- Carries both legs, the battery and the leg linkage inside a toy robot's torso.
- Datum: middle of the hip axis; x left, y back, z up.
- Torso: four bosses end at y = -8.5, at x = ±17.6, z = 27 and 39, for 2.2 mm screws from behind.
- Steel pins along x, held fast: 5 mm at y = 0, 3 mm at y = -7.5 and 8.5, all at z = 0. The thighs begin at x = ±17.0.
- Levers on the thighs, of 21.5 mm radius about the hip, swing between x = 17.3 and 20.5 each side and must not slide outward.
- A rocker turns about z: hub bore 5.4 mm, from z = 16.3 to 20. Two 5 mm springs press on it at x = ±9.5, z = 18, from y = 14.7, with 3 N each.
- Battery 25 x 6 x 37 mm on a 1 mm pad, in front, from z = 5.
- Load: 55 N up from each leg.
- 100,000 a year.

Pins, rocker and springs must stay true to each other, so I put all their seats in one piece. At 100,000 a year an ABS moulding with side slides pays for that.

A plate lies on the four bosses, with a walled bay for the battery on its front. Behind it, two cheeks take the pins. They are 3.4 mm thick at the top and 3.27 mm at the pins, and end at x = 16.8, 0.2 mm short of the thighs. The lead-in of the bore takes 0.3 mm of that; 55 N on the remaining 5 x 2.97 mm is 3.7 MPa. The bores are 0.03 mm under the pins' size for a press fit.

A shelf across the cheeks carries the rocker's 5.15 mm pivot. Near its rear edge stands a 2 mm wall with a peg for each spring. Windows in the shelf let the core reach those pegs.

From the ends of that wall a boss runs out to x = 20.65, just clear of each lever's rim. A washer screw there laps over the lever and keeps the leg on its pins, yet lets it off for repair.

The part in FreeCAD (millimetres):

```python
"""Pelvis frame. A plate with the cell's bay in front. Behind it are two cheeks for the pins, the shelf for the rocker, and a wall that seats the springs and carries the keepers."""

import math
import FreeCAD as App
import Part
from FreeCAD import Vector

LEG_X = 29.5
WALL = 1.6
DRAFT = 1
CORE_DRAFT = 0.6
SHUT_OFF = 3  # the lean of a window's edges, along which the halves of a mould shut
COVE, ROOT = WALL / 2, 0.3  # radii where walls meet inside, and at the foot of a rib or pin
PLAY = 0.2  # running fits
GAP = 0.15  # between pieces that lie still
LIGHT_GRIP = 0.03  # press fit of steel pins; the crests of their fine knurl add 0.05, but pins are drawn smooth
LEAD_IN = 0.3  # at the mouth of a bore
SHORT = 6.5
PILOT = 1.8  # at its mouth
CLEAR = 2.4
BOSS = 4.3
HIP_PIN = 5
LINK_YS = (-7.5, 8.5)  # a link before and one behind each thigh's axes keep the torso upright
PELVIS_PIN = 3
LEVER_X = (9, 12.2)  # from the leg's middle
ROCKER_Z = 18
ROCKER_PIVOT = 5.2
ROCKER_HUB = (-1.7, 2)
KEEPER_AT, KEEPER_X = (15.7, ROCKER_Z), LEG_X - LEVER_X[0] + GAP  # a washer screw laps over the lever's rim, and keeps the leg on its pins
SPRING_X = 9.5
SPRING_FROM = 4
SPRING_L = 10.7
SPRING_D = 5
SPRING_PEG = (3.7, 2)
FRAME_Y, FRAME_T, FRAME_W = -8.5, 1.4, 16.8
FRAME_FOOT, SHELF_Z, FRAME_FRONT, FRAME_BACK = -6.5, 12, -12, 13
CHEEK_T, BAY_WALL = 3.4, 2
SEAT_WALL_TOP = ROCKER_Z + SPRING_D / 2 + 0.5
FRAME_SCREWS = [(17.6, 27), (17.6, 39)]
CELL = (25, 6, 37)  # high-rate pouch cell 602535, 500 mAh
CELL_Z = 5


def rise(angle):
    return math.tan(math.radians(angle))


def spot(axis, u, v, h):
    """The point h along the axis; u and v are the two other coordinates, in the order x, y, z."""
    return Vector(*{"x": (h, u, v), "y": (u, h, v), "z": (u, v, h)}[axis])


def prism(axis, points, start, end):
    """A polygon drawn out along the axis."""
    corners = [spot(axis, u, v, start) for u, v in points]
    return Part.Face(Part.makePolygon(corners + corners[:1])).extrude(spot(axis, 0, 0, end - start))


def slab(axis, us, vs, start, end, draft=0.0):
    """A block along y or z; it narrows from start to end by the draft."""
    if axis == "z":
        vs = (-vs[1], -vs[0])
    (h1, in1), (h2, in2) = sorted([(start, 0), (end, abs(end - start) * rise(draft))])
    body = Part.makeWedge(us[0] + in1, h1, vs[0] + in1, vs[0] + in2, us[0] + in2,
                          us[1] - in1, h2, vs[1] - in1, vs[1] - in2, us[1] - in2)
    if axis == "z":
        body.rotate(Vector(0, 0, 0), Vector(1, 0, 0), 90)
    return body


def rounded_outline(us, vs, h, radius, inset=0.0):
    """A rectangle with round corners, square to y; the inset draws it in on all sides."""
    u1, u2, v1, v2, r = us[0] + inset, us[1] - inset, vs[0] + inset, vs[1] - inset, radius - inset
    k = r * (1 - math.sqrt(0.5))

    def p(u, v):
        return spot("y", u, v, h)

    curves = [
        Part.LineSegment(p(u1 + r, v1), p(u2 - r, v1)),
        Part.Arc(p(u2 - r, v1), p(u2 - k, v1 + k), p(u2, v1 + r)),
        Part.LineSegment(p(u2, v1 + r), p(u2, v2 - r)),
        Part.Arc(p(u2, v2 - r), p(u2 - k, v2 - k), p(u2 - r, v2)),
        Part.LineSegment(p(u2 - r, v2), p(u1 + r, v2)),
        Part.Arc(p(u1 + r, v2), p(u1 + k, v2 - k), p(u1, v2 - r)),
        Part.LineSegment(p(u1, v2 - r), p(u1, v1 + r)),
        Part.Arc(p(u1, v1 + r), p(u1 + k, v1 + k), p(u1 + r, v1)),
    ]
    return Part.Wire([curve.toShape() for curve in curves])


def turned(axis, at, profile):
    """A round body about a line along the axis; profile: (radius, place) from one end to the other."""
    u, v = at
    corners = [spot(axis, u, v, profile[0][1]), *(spot(axis, u + 0.6 * r, v + 0.8 * r, h) for r, h in profile), spot(axis, u, v, profile[-1][1])]
    return Part.Face(Part.makePolygon(corners + corners[:1])).revolve(corners[0], spot(axis, 0, 0, 1), 360)


def post(axis, at, d, tip, root, draft=CORE_DRAFT):
    """A boss, peg or core pin: d across at its tip, and wider toward its root."""
    return turned(axis, at, [(d / 2, tip), (d / 2 + abs(root - tip) * rise(draft), root)])


def peg(axis, at, d, tip, root):
    """A post with a lead-in at its tip."""
    lead = tip + math.copysign(0.4, root - tip)
    return turned(axis, at, [(d / 2 - 0.35, tip), (d / 2 + 0.4 * rise(CORE_DRAFT), lead), (d / 2 + abs(root - tip) * rise(CORE_DRAFT), root)])


def pair(shape):
    return [shape, shape.mirror(Vector(0, 0, 0), Vector(1, 0, 0))]


def left_and_right(*places):
    return [(way * x, z) for x, z in places for way in (1, -1)]


def bore(axis, at, d, mouth, floor):
    """A hole for a steel pin, with its lead-in."""
    way = math.copysign(1, floor - mouth)
    return turned(axis, at, [(d / 2 + LEAD_IN + 0.05, mouth - way * 0.05), (d / 2, mouth + way * LEAD_IN), (d / 2, floor)])


def pilot(axis, at, mouth, floor):
    """The cored hole for a tapping screw, with its lead-in."""
    way = math.copysign(1, floor - mouth)
    return turned(axis, at, [(CLEAR / 2, mouth - way * 0.05), (PILOT / 2, mouth + way * 0.4), (PILOT / 2 - abs(floor - mouth) * rise(CORE_DRAFT), floor)])


def frame_bores():
    """For the hip pin, the pins of the links and the keeper, on the left side."""
    pins = [bore("x", (y, 0), d - LIGHT_GRIP, FRAME_W, FRAME_W - CHEEK_T - 1) for y, d in ((0, HIP_PIN), *((y, PELVIS_PIN) for y in LINK_YS))]
    return [*pins, pilot("x", KEEPER_AT, KEEPER_X, KEEPER_X - SHORT - 0.6)]


def spring_windows():
    """In the shelf, under the pegs for the springs."""
    seat, (peg_d, peg_l) = SPRING_FROM + SPRING_L, SPRING_PEG
    return [slab("z", (x - peg_d / 2 - 0.25, x + peg_d / 2 + 0.25), (seat - peg_l - 0.3, seat + 0.1), ROCKER_Z, SHELF_Z - 1, -SHUT_OFF) for x in (SPRING_X, -SPRING_X)]


def plate_back(z):
    """The frame's plate is thickest at the shelf."""
    return FRAME_Y + FRAME_T + 0.35 - abs(z - SHELF_Z) * rise(CORE_DRAFT)


bay = ((-CELL[0] / 2 - 0.6, CELL[0] / 2 + 0.6), (CELL_Z - 0.6, CELL_Z + CELL[2] + 0.6))
back, foot, top, wing = FRAME_Y + FRAME_T, bay[1][0] - 1.4, bay[1][1] + 1.9, FRAME_SCREWS[0][0] + 3.2
low, shelf, seat, pivot = FRAME_SCREWS[0][1] - 3.2, SHELF_Z + WALL, SPRING_FROM + SPRING_L, ROCKER_Z + ROCKER_HUB[1] + PLAY
inner, (y, _), pad = FRAME_W - CHEEK_T, KEEPER_AT, BOSS / 2 + 0.5
rear = 2 * y - seat

# cheek, with its two lower corners rounded
cheek = prism("x", [(FRAME_FRONT + 0.2, FRAME_FOOT), (FRAME_BACK - 0.3, FRAME_FOOT), (FRAME_BACK, SHELF_Z), (FRAME_Y, SHELF_Z), (FRAME_FRONT, CELL_Z)], inner, FRAME_W)
cheek = cheek.makeFillet(4, [e for e in cheek.Edges if e.BoundBox.ZMax < FRAME_FOOT + 0.1 and e.BoundBox.XLength > 1])
cheek = cheek.cut(slab("z", (-inner, inner), (-30, 30), SHELF_Z, FRAME_FOOT - 1, -CORE_DRAFT))

# pocket for the cell, round along its floor and in its corners
pocket = slab("y", *bay, FRAME_Y, -20, -DRAFT)
pocket = pocket.makeFillet(COVE, [e for e in pocket.Edges if e.CenterOfMass.y > -19])

# plate and bay
frame = prism("x", [(FRAME_Y, foot - 0.5), *((plate_back(z), z) for z in (foot - 0.5, SHELF_Z, top)), (FRAME_Y, top)], -wing, wing)
frame = frame.cut(pair(slab("y", (FRAME_W, 30), (-10, low), -20, 0)))
bay_us, bay_vs = (bay[0][0] - BAY_WALL, bay[0][1] + BAY_WALL), (foot, bay[1][1] + 1.4)
bay_from, bay_to = FRAME_Y + 0.2, FRAME_Y - CELL[1]
bay_body = Part.makeLoft([
    rounded_outline(bay_us, bay_vs, bay_from, 1.5),
    rounded_outline(bay_us, bay_vs, bay_to, 1.5, (bay_from - bay_to) * rise(DRAFT)),
], True, True)
frame = frame.fuse(bay_body).removeSplitter()
roots = []
for e in frame.Edges:
    c = e.CenterOfMass
    if abs(c.y - FRAME_Y) < GAP and abs(c.x) < FRAME_W - 0.1 and foot - 0.1 < c.z < top - 0.1:
        roots.append(e)
frame = frame.makeFillet(ROOT, roots)
frame = frame.cut([pocket, slab("y", (-8, 8), (bay[1][1] - 1, top), FRAME_Y, -20, -DRAFT)])

# shelf, cheeks and the springs' wall
frame = frame.fuse([
    slab("z", (-FRAME_W, FRAME_W), (back - 0.5, y + pad), SHELF_Z, shelf),
    *pair(cheek),
    prism("x", [(seat - 0.02, shelf), (rear, shelf), (rear - 0.1, SEAT_WALL_TOP), (seat + 0.06, SEAT_WALL_TOP)], -FRAME_W, FRAME_W),
]).removeSplitter()
# the long inside edges: along the shelf, and between plate and cheeks
coves = []
for e in frame.Edges:
    c = e.CenterOfMass
    if e.Length > 2 * CHEEK_T and abs(c.x) < inner + 0.2 and back < c.y < rear + GAP and foot < c.z < shelf + 0.1:
        if c.z > SHELF_Z - 0.1 or c.y < 0:
            coves.append(e)
frame = frame.makeFillet(COVE, coves)
frame = frame.cut(spring_windows())

# pegs, keepers and the rocker's pivot
frame = frame.fuse([
    *(peg("y", at, SPRING_PEG[0], seat - SPRING_PEG[1], seat + 0.5) for at in left_and_right((SPRING_X, ROCKER_Z))),
    *(slab("z", xs, (y - pad, y + pad), shelf, SEAT_WALL_TOP, CORE_DRAFT) for xs in ((inner - 0.8, inner + 1), (-inner - 1, -inner + 0.8))),
    *pair(post("x", KEEPER_AT, BOSS, KEEPER_X, inner)),
    post("z", (0, 0), ROCKER_PIVOT - 0.05, pivot, SHELF_Z + 0.5),
    post("z", (0, 0), ROCKER_PIVOT + 2, ROCKER_Z + ROCKER_HUB[0] - 0.05, SHELF_Z + 0.5),
]).removeSplitter()

# holes
frame = frame.cut([
    pilot("z", (0, 0), pivot, SHELF_Z - 1),
    *(s for hole in frame_bores() for s in pair(hole)),
    *(post("y", at, CLEAR, -12, 0, 0) for at in left_and_right(*FRAME_SCREWS)),
])

result = frame.removeSplitter()
Part.show(result)
```
